This part closes the bearing seat of a rubber extruder gun and takes the feed screw's thrust. Datum: the rear face of the housing's bulkhead, with distances measured backward.

A thrust bearing washer, 28 outside and 16 bore, lies flush with that face and pushes back with 2 kN. The screw's 14.97 shank runs out through its middle at up to 800 rpm and needs steadying. The bulkhead has three M5 threads on a 37.5 circle at 70°, 190° and 310°. On the same circle, at 10°, 130° and 250°, stand three screw heads, 8.5 across and 5 high, which must stay where they are.

All this sits in a 47 mm bore, open to the rear. A 20 mm coupling turns from 11 mm behind the datum. The part comes out backward every three months for cleaning. Expect about 75 °C and some grease. Yearly need: 1,200.

The cap is a disc 46.5 across and 10 thick, turned from 11SMnPb30 in one chucking, then milled and zinc plated. It leaves 1 mm to the coupling.

Its 17 mm bore takes a bought composite bush that steadies the shank. The shank should set the position, so the cap has 0.25 of play all round in the housing, and its three holes are 5.5 for M5 screws. The 2 kN puts about 670 N on each.

Three pockets in the front face clear the standing screw heads. They are 9.5 wide, 5.5 deep and open to the rim, so the cutter runs out freely. Their inner ends stop at the edge of the bearing washer, which keeps a full ring of steel behind it. Behind each pocket 4.5 mm remains.

The part in CadQuery (millimetres):

```python
"""Rear cap. Its x runs forward from the rear face; the front face, at x = 10, lies on the datum."""

import cadquery as cq

SCREW_R, BARREL_SCREW_ANGLES, REAR_SCREW_ANGLES = 18.75, (10, 130, 250), (70, 190, 310)  # M5
BUSH_D = 17
REAR_CAP_D, REAR_CAP_L = 46.5, 10  # it centres itself on the screw's shank
HEAD_POCKET_W, HEAD_POCKET_L = 9.525, 5.5  # for the heads of the barrel screws


def notches(radius, angles, width):
    """Slots from this radius out through a rim, evenly spaced, on the cap's front face."""
    return (
        cq.Workplane("YZ", origin=(REAR_CAP_L, 0, 0))
        .polarArray(radius + 10, angles[0], 360, len(angles))
        .slot2D(20 + width, width)
    )


cap = (
    cq.Workplane("YZ")
    .circle(REAR_CAP_D / 2)
    .circle(BUSH_D / 2)
    .polarArray(SCREW_R, REAR_SCREW_ANGLES[0], 360, len(REAR_SCREW_ANGLES))
    .circle(5.5 / 2)
    .extrude(REAR_CAP_L)
    .cut(notches(SCREW_R, BARREL_SCREW_ANGLES, HEAD_POCKET_W).extrude(-HEAD_POCKET_L))
)

result = cap
```
